Under each half of a parting table top, a rail joins the top to a leg and stiffens the edge. Datum: the tops' joint line and the underside of the 25 mm top; x runs along the rail, depths run down.

- A leg's flat, 78 mm high, presses on the rail's end at x = 363 with up to 2.5 kN.
- A corner block is glued to the inner face from x = 295 to 351. It brings two 10 mm dowels at x = 328, depths 28 and 48, reaching in 12 mm, and two 5 mm screws at x = 319, depths 12 and 64, reaching in 16.5 mm.
- A sliding carriage passes 2 mm from the inner face.
- When the table closes, the tops must meet before the rails do.
- Knees need the space from 105 mm down.
- 4,000 a year.

Solid ash with the grain along the rail takes the leg's push on end grain. If 2.5 kN falls on half of the 20 x 78 mm end, the pressure is 3.2 MPa.

The strip is planed to 20 x 78 mm, which matches the leg's flat and stays 27 mm above the knee limit. It is 362 mm long and starts 1 mm behind the joint, so the tops close first. Long edges are eased by 1.5 mm, and the lower corner at the joint is rounded at 5 mm.

Three 4 mm screws go up into the top. Their 10 mm counterbores leave 22 mm of wood under the heads, so a 40 mm screw reaches about 18 mm into the 25 mm board.

On the inner face, the dowel holes are 10 mm across and 13 mm deep, which leaves 7 mm to the show face. The block's screws get 3.5 mm pilots, 16 mm deep.

The model, in OpenSCAD:

```openscad
// Side apron A. x = 0 is the rail's end, 1 mm behind the tops' joint line; z = 0 is the top's underside, with depths negative.

$fn = 96;
eps = 0.01;

GLUE_ROOM = 1;
SCREW_HOLE = [4.5, 9, 10];  // clearance, countersink, counterbore
BLOCK_PILOT_D = 3.5;
PILOT_SHORT = 16;
APRON_L = 363;
APRON_H = 78;
APRON_END_R = 5;
EASE = 1.5;
APRON_T = 20;
SET_BACK = 1;  // side aprons end short of the joint, so that the tops meet first
SIDE_APRON_L = APRON_L - SET_BACK;
APRON_WEB = 22;  // wood under the screw heads
SIDE_SCREW_X = [60, 180, 300];
BLOCK_SCREW_X = 319;
BLOCK_SCREW_Z = [-12, -64];
DOWEL_D = 10;
DOWEL_IN = 12;
DOWEL_X = 328;
DOWEL_Z = [-28, -48];

module outline() {
    rotate([90, 0, 0])
        linear_extrude(2 * APRON_T, center = true)
            hull() {
                translate([APRON_END_R, APRON_END_R - APRON_H])
                    circle(APRON_END_R);
                translate([0, APRON_END_R - APRON_H])
                    square([SIDE_APRON_L, APRON_H - APRON_END_R]);
                translate([APRON_END_R, -APRON_H])
                    square([SIDE_APRON_L - APRON_END_R, APRON_H]);
            }
}

module apron() {
    intersection() {
        rotate([90, 0, 90])
            linear_extrude(SIDE_APRON_L)
                offset(r = EASE) offset(delta = -EASE)
                    translate([-APRON_T / 2, -APRON_H])
                        square([APRON_T, APRON_H]);
        outline();
    }
}

module countersink(d, angle) {
    cylinder(h = d / 2 / tan(angle / 2), r1 = d / 2, r2 = 0);
}

// The screws go up into the top, with their heads deep in the apron
module screw_hole() {
    clear = SCREW_HOLE[0];
    sink = SCREW_HOLE[1];
    bore = SCREW_HOLE[2];

    translate([0, 0, -APRON_WEB]) {
        translate([0, 0, -eps])
            cylinder(h = APRON_WEB + 2 * eps, d = clear);
        countersink(sink, 90);
        countersink(bore, 118);
    }
    translate([0, 0, -APRON_H - eps])
        cylinder(h = APRON_H - APRON_WEB + eps, d = bore);
}

// For the corner blocks' screws and dowels.
module block_hole(x, z, d, depth) {
    translate([x - SET_BACK, APRON_T / 2 + eps, z])
        rotate([90, 0, 0])
            cylinder(h = depth + eps, d = d);
}

difference() {
    apron();

    for (x = SIDE_SCREW_X)
        translate([x, 0, 0])
            screw_hole();

    for (z = BLOCK_SCREW_Z)
        block_hole(BLOCK_SCREW_X, z, BLOCK_PILOT_D, PILOT_SHORT);

    for (z = DOWEL_Z)
        block_hole(DOWEL_X, z, DOWEL_D, DOWEL_IN + GLUE_ROOM);
}
```
